On our folding rotor, two blades turn on shoulder bolts that stand up from a hub, 90 mm apart. Left alone, each bolt is held only at its foot. Design the piece that ties their upper ends together.

The shanks measure 9.97 mm. Blade washers 26 mm across lie under the piece, and 20 mm disc springs press on it from above. Hub parts come within 0.5 mm of its underside between the bolts, so nothing may hang below. The shanks leave 4 mm of height for it.

Each blade pulls outward with 2.9 kN at full speed, and half of that should pass through this piece. It spins in spray and dust. Yearly quantity is 120,000.

The two pulls are equal and opposite, so the piece is a plain tension strap. Without it, 2.9 kN acting 4.5 mm above the hub would try to tip each bolt with 13 N m.

A flat blank from 4 mm 5052-H32 sheet fills the height given and leaves nothing hanging below. The waist is 18 mm wide: 1.45 kN over 72 mm² is 20 MPa, about a tenth of yield. The ends are 30 mm wide, which covers both washer and spring and leaves 10 mm of metal beyond each hole.

A compound die pierces and blanks in one stroke, so holes and outline stay true to each other, which helps balance. The holes are then reamed to 10.02 mm. Their close fit matters most here: with loose holes the bolts would lean before the strap took any load. A small lead-in on top helps the bolts in. Tumbling and anodising finish it.

The model, in build123d:

```python
"""Blade bridge. Ties the two bolts together, so that each is in double shear."""

import math
from build123d import *

DRAFT = 1.5  # castings and mouldings
BLADE_PIVOT = 45
BLADE_ROOT_T = 8
BLADE_BOLT = 10
WASHER_T = 0.5
CLAMP_TOP = 79.5
BRIDGE_T = 4
BRIDGE_Z = CLAMP_TOP + 2 * WASHER_T + BLADE_ROOT_T
SIDES = (1, -1)
PLANES = {"x": (Plane.YZ, 1), "y": (Plane.XZ, -1), "z": (Plane.XY, 1)}  # sketches lie in (y, z), (x, z) and (x, y)


def sin(degrees):
    return math.sin(math.radians(degrees))


def tan(degrees):
    return math.tan(math.radians(degrees))


def outline(*corners, r=0):
    """A closed sketch through corners (u, v) or (u, v, radius); r rounds those that name no radius."""
    points, runs = [Vector(c[0], c[1]) for c in corners], []
    for k, p in enumerate(points):
        radius = corners[k][2] if len(corners[k]) > 2 else r
        a, b = (points[k - 1] - p).normalized(), (points[(k + 1) % len(points)] - p).normalized()
        half = a.get_angle(b) / 2
        back = radius / tan(half)
        runs.append((p + a * back, p + (a + b).normalized() * (radius / sin(half) - radius), p + b * back) if radius else (p,))
    edges = []
    for run, following in zip(runs, runs[1:] + runs[:1]):
        if len(run) == 3:
            edges.append(Edge.make_three_point_arc(*run))
        if (following[0] - run[-1]).length > 1e-6:
            edges.append(Edge.make_line(run[-1], following[0]))
    return Face(Wire(edges))


def both(*half):
    """The corners of an outline that is symmetric about its first axis."""
    return [*half, *[(c[0], -c[1], *c[2:]) for c in reversed(half) if c[1]]]


def prism(sketch, start, end, along="z", draft=DRAFT, at=Location()):
    """The sketch, drawn at level start on that axis, extruded to level end and narrowing by the draft."""
    plane, way = PLANES[along]
    solid = Solid.extrude(sketch, (0, 0, way * (end - start)))
    if draft:
        walls = [f for f in solid.faces() if abs(f.normal_at().Z) < 0.5]
        solid = solid.draft(walls, Plane(z_dir=(0, 0, way * (end - start)), origin=(0, 0, 0)), draft)
    return at * plane.offset(way * start).location * solid


def listed(sketches):
    return sketches if isinstance(sketches, list) else [sketches]


def pad(sketches, start, end, along="z", draft=DRAFT, at=Location()):
    add([prism(s, start, end, along, draft, at) for s in listed(sketches)])


def frame_at(origin, z, x=None):
    return Plane(origin=origin, x_dir=x, z_dir=z).location


def hole(at, along, d, depth, **words):
    """A drilled hole; words: ream, countersink, tap and tap_depth."""
    return dict(at=tuple(at), along=tuple(along), d=d, depth=depth, **words)


def drill(holes):
    tools = []
    for h in holes:
        r, tip = h.get("ream", h["d"]) / 2, h["d"] / 2 / tan(59)
        mouth = [(h["tap"] / 2, 0), (h["tap"] / 2, h["tap_depth"]), (r, h["tap_depth"])] if "tap" in h else [(r, 0)]
        if "countersink" in h:
            mouth[:1] = [(h["countersink"] / 2, 0), (mouth[0][0], h["countersink"] / 2 - mouth[0][0])]
        section = Plane.XZ.location * outline((0, -1), (mouth[0][0], -1), *mouth, (r, h["depth"]), (0, h["depth"] + tip))
        tools.append(frame_at(h["at"], h["along"]) * Solid.revolve(section, 360, Axis.Z))
    add(tools, mode=Mode.SUBTRACT)


BRIDGE_PLAN = [(-BLADE_PIVOT - 15, 15, 15), (-BLADE_PIVOT + 14, 15, 10), (-16, 9, 10), (16, 9, 10), (BLADE_PIVOT - 14, 15, 10), (BLADE_PIVOT + 15, 15, 15)]
BRIDGE_HOLES = [hole((side * BLADE_PIVOT, 0, BRIDGE_Z + BRIDGE_T), (0, 0, -1), BLADE_BOLT - 0.2, BRIDGE_T + 1, ream=BLADE_BOLT + 0.02, countersink=BLADE_BOLT + 0.6) for side in SIDES]

with BuildPart() as bridge:
    pad(outline(*both(*BRIDGE_PLAN)), BRIDGE_Z, BRIDGE_Z + BRIDGE_T, draft=0)
    drill(BRIDGE_HOLES)

result = bridge.part
```
